We need the body of the vial that shows level in a builder's spirit level good to 0.5 mm/m. The bubble must move at least 1.5 mm on a 1% slope, and read alike with the level upside down.

It lies in a pocket 38.7 long, 15.7 high and 15.2 thick, whose two long corners toward the level's top face are cut off by 4.2 mm. It needs about 0.3 mm all round in length and height, to be turned true. People read it from both sides and, mostly, from the top face. White film, 14 x 30 mm, goes on the opposite side.

One end is closed by a welded plug: a disc 11.5 mm across and 1.5 thick, with a 0.4 mm weld ridge at radius 4.8 and an 8.4 mm spigot 2.1 long. Two marker rings of 0.5 mm wide flat wire, outer radius 5.0, go 13 mm apart. The fill is 1.91 ml of spirit. Expect 70 °C in a van. Yearly need: 30,000.

Sensitivity sets the bore. A 1% slope moves the bubble by 1% of the barrel's lengthwise radius, so 186 mm gives 1.86 mm. Over 30 mm of length the bore is 9.8 mm across in the middle and 8.6 at the ends. It is round, so it reads the same either way up. It holds about 2.1 ml, which leaves air for the bubble when the spirit expands.

The body is clear acrylic, 38 mm long and 15 mm wide. Toward the top face it is half round: that fits the pocket's cut corners and acts as a lens that enlarges the bubble. The opposite side is flat for the film.

The outside is moulded. The bore is turned afterwards, since no plain core could leave a bore widest in the middle, and then polished. The ring grooves are 0.52 mm wide, so a ring strays by 0.01 mm at most either way. An 11.8 mm counterbore, 1.9 mm deep, takes the plug and its ridge.

The part in CadQuery (millimetres):

```python
"""Level vial: z runs along it, toward the plug's end, and the level's top face lies toward -y."""

import math

import cadquery as cq

DRAFT = 0.6
FIT = 0.15
VIAL_W, VIAL_L, BORE_D, RING_PITCH = 15, 38, 9.8, 13
BORE_L, BARREL_R = 30, 186  # the bubble moves 2 mm at 10.75 mm/m
BORE_END_D = BORE_D - BORE_L ** 2 / (4 * BARREL_R)
PLUG_D = 11.5
PLUG_T = 1.5
RIDGE_H = 0.4
RING_R = 4.9
RING_W = 0.5
RING_T = 0.2
GROOVE_W, GROOVE_R = RING_W + 0.02, RING_R + RING_T / 2  # a ring of flat wire fills it, flush with the bore, and strays by 0.05 mm/m at most


def bore():
    end_r = BORE_END_D / 2
    return (
        cq.Workplane("XZ")
        .moveTo(end_r, BORE_L / 2)
        .lineTo(0, BORE_L / 2)
        .lineTo(0, -BORE_L / 2)
        .lineTo(end_r, -BORE_L / 2)
        .threePointArc((BORE_D / 2, 0), (end_r, BORE_L / 2))
        .close()
        .revolve(360, (0, 0), (0, 1))
    )


def vial_block(lens):
    """A vial's outside: square, or on one side round, which enlarges the bubble."""
    if not lens:
        return cq.Workplane("XY").rect(VIAL_W, VIAL_W).extrude(VIAL_L / 2, both=True)
    r = VIAL_W / 2
    top_x = r - r * math.tan(math.radians(DRAFT))
    # the drafted sides meet the circle at twice the draft angle
    side_x = r * math.cos(math.radians(2 * DRAFT))
    side_y = r * math.sin(math.radians(2 * DRAFT))
    return (
        cq.Workplane("XY")
        .moveTo(side_x, side_y)
        .lineTo(top_x, r)
        .lineTo(-top_x, r)
        .lineTo(-side_x, side_y)
        .threePointArc((0, -r), (side_x, side_y))
        .close()
        .extrude(VIAL_L / 2, both=True)
    )


lens = True

vial = (
    vial_block(lens)
    .cut(bore())
    .faces(">Z")
    .workplane(origin=(0, 0, 0))  # seat for the plug
    .cboreHole(BORE_END_D, PLUG_D + 2 * FIT, PLUG_T + RIDGE_H, (VIAL_L - BORE_L) / 2)
)
for z in (-RING_PITCH / 2, RING_PITCH / 2):
    vial = vial.cut(
        cq.Workplane("XY", origin=(0, 0, z)).circle(GROOVE_R).extrude(GROOVE_W / 2, both=True)
    )

result = vial
```
